At the front of a rubber-tracked chassis the track turns back round a free-running wheel. It turns at about 32 rpm on a fixed 30 mm axle.

- Track: two rows of guide horns on its inside, 34 mm apart and 26 mm high. The wheel runs between them.
- Bearings: two of 30 × 72 × 19 mm, their inner rings held 26 mm apart. Outside each is a seal, 45 × 75 × 7 mm.
- The fork's arms stand 84 mm apart. Its crosspiece is 101 mm behind the axle's centre.
- With a stone in the track, the wheel bears 29 kN.
- It runs in mud, which must be able to fall away.
- 100 wheels a year.

A larger wheel bends the track less, so I take 190 mm, which leaves 6 mm to the crosspiece. The 26 mm tread has 4 mm each side between the horns, and 3 mm chamfers lead it in.

The hub is 80 mm long, 2 mm short of each arm, and 92 mm across. That leaves 10 mm of metal over the bearings, and the horns pass 23 mm outside it. A 26 mm wide lip in the bore sets the outer rings apart.

A 10 mm web joins rim and hub. Six 22 mm holes on a 132 mm circle let mud through. Even with three holes in the loaded half, 29 kN over (132 − 66) × 10 mm² is 44 MPa.

The shape suits a sand casting in ductile iron, which also stands blows. Rim, hub and holes have draft from the middle. Tread, hub ends and seats are turned.

The model, in FreeCAD:

```python
"""Idler."""

import math

import FreeCAD as App
import Part
from FreeCAD import Vector

IDLER_D = 190
IDLER_SEAL = (45, 75, 7)
B6306 = (30, 72, 19)
IDLER_W, IDLER_RIM, IDLER_WEB, IDLER_HUB_D, IDLER_HUB_L, IDLER_LIP = 26, 10, 10, 92, 80, 64
IDLER_HOLES, IDLER_HOLE_D, IDLER_HOLE_PCD = 6, 22, 132


def half_section(*points, rounds=()):
    """Half of a round piece as (radius, height); rounds lists (corner's index, fillet radius)."""
    corners = [Vector(r, 0, z) for r, z in points]
    starts, ends = list(corners), list(corners)
    arcs = {}
    for k, radius in rounds:
        corner = corners[k]
        before = (corners[k - 1] - corner).normalize()
        after = (corners[(k + 1) % len(corners)] - corner).normalize()
        half = before.getAngle(after) / 2
        starts[k] = corner + before * (radius / math.tan(half))
        ends[k] = corner + after * (radius / math.tan(half))
        middle = corner + (before + after).normalize() * (radius / math.sin(half) - radius)
        arcs[k] = Part.Arc(starts[k], middle, ends[k]).toShape()
    edges = []
    for k in range(len(corners)):
        edges.append(Part.LineSegment(ends[k - 1], starts[k]).toShape())
        if k in arcs:
            edges.append(arcs[k])
    return Part.Face(Part.Wire(edges))


def both_ends(*points):
    """A profile that is the same either side of its middle, from the points of its upper half."""
    return [(r, -z) for r, z in reversed(points)] + list(points)


IDLER_SEAT = B6306[1] - 0.02  # N7, for turning outer rings, one each side of a lip
IDLER_SEAL_AT = IDLER_HUB_L / 2 - IDLER_SEAL[2]
IDLER_FACE = IDLER_SEAL_AT - 1  # of each bearing; the room behind its seal is packed with grease
IDLER_STEP = IDLER_FACE - B6306[2]
IDLER_BORE = [(IDLER_SEAL[1] / 2 + 0.6, IDLER_HUB_L / 2), (IDLER_SEAL[1] / 2, IDLER_HUB_L / 2 - 1), (IDLER_SEAL[1] / 2, IDLER_SEAL_AT), (IDLER_SEAT / 2 + 0.5, IDLER_SEAL_AT),
              (IDLER_SEAT / 2, IDLER_SEAL_AT - 0.8), (IDLER_SEAT / 2, IDLER_STEP), (IDLER_LIP / 2, IDLER_STEP)]


def idler_outline(stock=0.0):
    rim, hub = IDLER_D / 2 - IDLER_RIM, IDLER_HUB_D / 2
    return [(rim, IDLER_W / 2 + stock), (rim - 0.5, IDLER_WEB / 2), (hub + 1.5, IDLER_WEB / 2), (hub, IDLER_HUB_L / 2 + stock)]


def idler_windows():
    """Cast holes in the web, with draft from its middle."""
    depth = IDLER_WEB / 2 + 1
    radius = IDLER_HOLE_D / 2
    end_radius = radius + depth * math.tan(math.radians(3))
    windows = []
    for k in range(IDLER_HOLES):
        angle = 2 * math.pi * k / IDLER_HOLES
        centre = Vector(math.cos(angle), math.sin(angle), 0) * (IDLER_HOLE_PCD / 2)
        for side in (1, -1):
            windows.append(Part.makeCone(radius, end_radius, depth, centre, Vector(0, 0, side)))
    return windows


points = both_ends((IDLER_D / 2, IDLER_W / 2 - 3), (IDLER_D / 2 - 3, IDLER_W / 2), *idler_outline(), *IDLER_BORE)
section = half_section(*points, rounds=[(k, 4) for k, (_, z) in enumerate(points) if abs(z) == IDLER_WEB / 2])
idler = section.revolve(Vector(0, 0, 0), Vector(0, 0, 1), 360)
idler = idler.cut(idler_windows())

result = idler
Part.show(result)
```
